Cold ethane vapour, about 2.5 kg/h at 1 bar and 1.9 kg/m³, returns through this pipe from an accumulator in a freezer's left wall to the compressor's suction line; liquid mustn't drain to the compressor, oil must be carried along, and a 2.5 mm capillary has to exchange heat with the pipe over at least 1 m of upright length. From the cabinet's centre line, its front plane and the underside of its floor, the accumulator opens upward at 268 mm left, 703 mm back and 455 mm up, and the suction line opens to the left at 226 mm left, 520 mm back and 88 mm below, both with 8.2 mm bores that take 8 mm of tube. The way out is a floor slot of 62 × 14 mm, from 214 to 276 mm left at 520 mm back, the wall's free space is 241 to 329 mm left, the capillary leaves the pipe 1,207 mm up, and everything above the floor is foamed in, 2,000 times a year.

A high crest answers two of the demands at once. The pipe climbs from the accumulator to 1,260 mm, 805 mm above its mouth, so liquid can't run over to the compressor. The falling leg is then straight for about 1.3 m and gives the capillary more than the metre it needs, with vapour and liquid in counterflow.

It is copper, which conducts heat well and takes solder, 8 mm outside with a 0.8 mm wall. In the 6.4 mm bore the vapour moves at 2.5 / 3,600 / 1.9 / 0.000032 = 11 m/s, which should lift the oil up the rising leg; that is to be tested.

A CNC bender makes it from one length of about 2.4 m, with three bends of 25 mm radius, so the only joint in the foam is at the accumulator. Below the floor it ends in a 50 mm foot pointing right. Leg and foot are 54 mm long and go through the 62 mm slot.

The part in build123d (millimetres):

```python
"""Low return. x runs right from the cabinet's centre line, y back from its front plane, and z up; the underside of its floor is at z = 440."""

from build123d import *

Z0 = 440
Z1 = 1846
SKIN = 0.8
ZC = (Z0 + Z1) / 2
LINER_BACK = 697
COMPRESSORS = [(-150, 290), (-150, 580)]
SOCKET = 8
JOINT_Z = 352
RETURN_Y = -60
EXCHANGER_AT = (-289, 420, 640)
EXCHANGER_PORTS = (86, 21)
WALL_X, ETHANE_X = (EXCHANGER_AT[0] + s * EXCHANGER_PORTS[1] for s in (1, -1))
TOP_PORT, BOTTOM_PORT = (EXCHANGER_AT[2] + s * EXCHANGER_PORTS[0] for s in (1, -1))
ACCUMULATOR = (40, 200)
FOOT = 50
HIGH_Y, LOW_Y = (y + RETURN_Y for _, y in COMPRESSORS)
EVAP_Y = LINER_BACK + SKIN + 5
EVAP_Z = [ZC + 112 * (4.5 - k) for k in range(10)]
ACCUMULATORS = [(WALL_X, 330, TOP_PORT + 56), (WALL_X, EVAP_Y, EVAP_Z[-1] + 56)]


def drop(x, y, z):
    """Down through the floor, and a foot to the right."""
    return [(x, y, z), (x, y, JOINT_Z), (x + FOOT, y, JOINT_Z)]


def return_line(accumulator, y, top):
    """Over a crest, so that liquid cannot drain to the compressor."""
    x, start, z = accumulator
    return 8, 0.8, 25, [(x, start, z + ACCUMULATOR[1] - SOCKET), (x, start, top), *drop(x, y, top)]


LOW_RETURN = return_line(ACCUMULATORS[1], LOW_Y, 1700)
CUT = Mode.SUBTRACT


def pipe(d, wall, radius, corners):
    with BuildPart() as tube:
        with BuildLine() as path:
            FilletPolyline(*corners, radius=radius)
        with BuildSketch(Plane(corners[0], z_dir=Vector(corners[1]) - Vector(corners[0]))):
            Circle(d / 2)
            if wall:
                Circle(d / 2 - wall, mode=CUT)
        sweep(path=path.line)
    return tube.part


result = pipe(*LOW_RETURN)
```
